At the tip of a manipulator's forearm, a hollow welded nose links the square arm to an upright round boss that carries the tool. Design one of its two side walls. From the arm's end face and centreline, the end plate is 120 mm square. The boss is 124 mm in diameter, its axis 160 mm ahead, and it reaches from 10 mm below the centreline to 60 above. The wall's inner face starts 52 mm from the centreline and turns inward by 9° to meet the boss. Tool and load hang 3.8 kN on the boss's axis and add 0.94 kN m of tipping, shared by both walls. Nothing may hang below the boss at the front. Painted steel, 200 a year.

Each wall is a deep, flat beam on edge, so a laser-cut plate of S355 is enough; the 9° comes from how it is set in the jig, and nothing is bent.

The outline follows its two neighbours. At the arm it is 120 mm deep, the full height of the end plate. At the boss it is 70 mm deep, from 10 below the centreline to 60 above. The top edge stays level and the lower edge rises, which keeps the space under the boss free. A length of 110 mm along the slanted wall just reaches the boss's side.

The shallow end is the weaker one. The moment there is 3.8 kN x 51 mm + 0.94 kN m = 1.13 kN m. Two walls 8 mm thick and 70 deep have 13.1 cm³, so they see about 87 MPa, before counting any help from the nose's top and bottom plates.

The part in CadQuery (millimetres):

```python
"""Nose cheek, drawn lying flat: x runs along the wall from the arm's end face, y upward from the centreline, z through the thickness."""

import cadquery as cq

FORE = (120, 120, 6, 12)
TIP_T = 8
NOSE_L = 110
TIP_Z = -10

points = [(0, -FORE[1] / 2), (NOSE_L, TIP_Z), (NOSE_L, FORE[1] / 2), (0, FORE[1] / 2)]

result = cq.Workplane("XY").polyline(points).close().extrude(TIP_T)
```
